A chiller's power supply hangs on an upright steel wall inside the case. Coolant hoses and a compressor fill the space behind that wall, so nobody can reach a screw from there. The supply must still come off toward the open side for service. Design what goes between them.

Datum: centre of the supply's back.
- Supply: 215 x 115 x 30 mm, 0.76 kg, long side upright. Its only fixings are four M4 threads in its back, on 150 x 50 mm; a screw may enter 4 mm at most.
- Wall: 1.5 mm sheet, 300 mm high between its flanges. It can be pierced and given M4 threads wherever you ask.

The supply is earthed by its own wire. Dry indoor air, slight vibration. One per chiller, 600 a year.

The supply's threads face the wall, so I screw it to a carrier on the bench and then screw the carrier to the wall from the open side. A flat plate does this. It is laser-cut from 1.5 mm galvanised steel, with no bends and no paint.

Four holes on 150 x 50 mm take the supply. An M4 x 6 screw with a 1 mm captive washer reaches 5 mm past its seat; less the plate, 3.5 mm enters the supply, inside the 4 mm limit. The heads stand out behind, so the wall needs 10 mm holes there to let the plate lie flat.

Four more holes, on 232 x 40 mm, fix the plate to the wall. They lie 8.5 mm beyond the supply's ends, where a screwdriver passes in front.

The plate is 248 x 64 mm, just enough to frame both patterns. All eight holes are 4.8 mm, for easy alignment.

The model, in build123d:

```python
"""Supply plate. Carries the power supply, which comes off with it toward the open side.

Drawn lying flat: the origin is the centre of the supply's back, X runs along the
upright long side and Z points from the wall toward the open side.
"""

from build123d import *

PLATE = 1.5
CLEAR = {3: 3.6, 4: 4.8}  # ISO 273 coarse, for easy alignment
SUPPLY_HOLES = (150, 50)
SUPPLY_PLATE = (248, 64)
SUPPLY_PLATE_HOLES = (232, 40)
SIDES = (-1, 1)


def grid(place, dx, dy):
    return [place * Pos(i * dx / 2, j * dy / 2) for i in SIDES for j in SIDES]


def holes(places, d, depth=4):
    with Locations(*places):
        Cylinder(d / 2, 2 * depth, mode=Mode.SUBTRACT)


with BuildPart() as part:
    with BuildSketch():
        RectangleRounded(*SUPPLY_PLATE, 3)
    extrude(amount=-PLATE)
    holes(grid(Pos(), *SUPPLY_HOLES) + grid(Pos(), *SUPPLY_PLATE_HOLES), CLEAR[4])

result = part.part
```
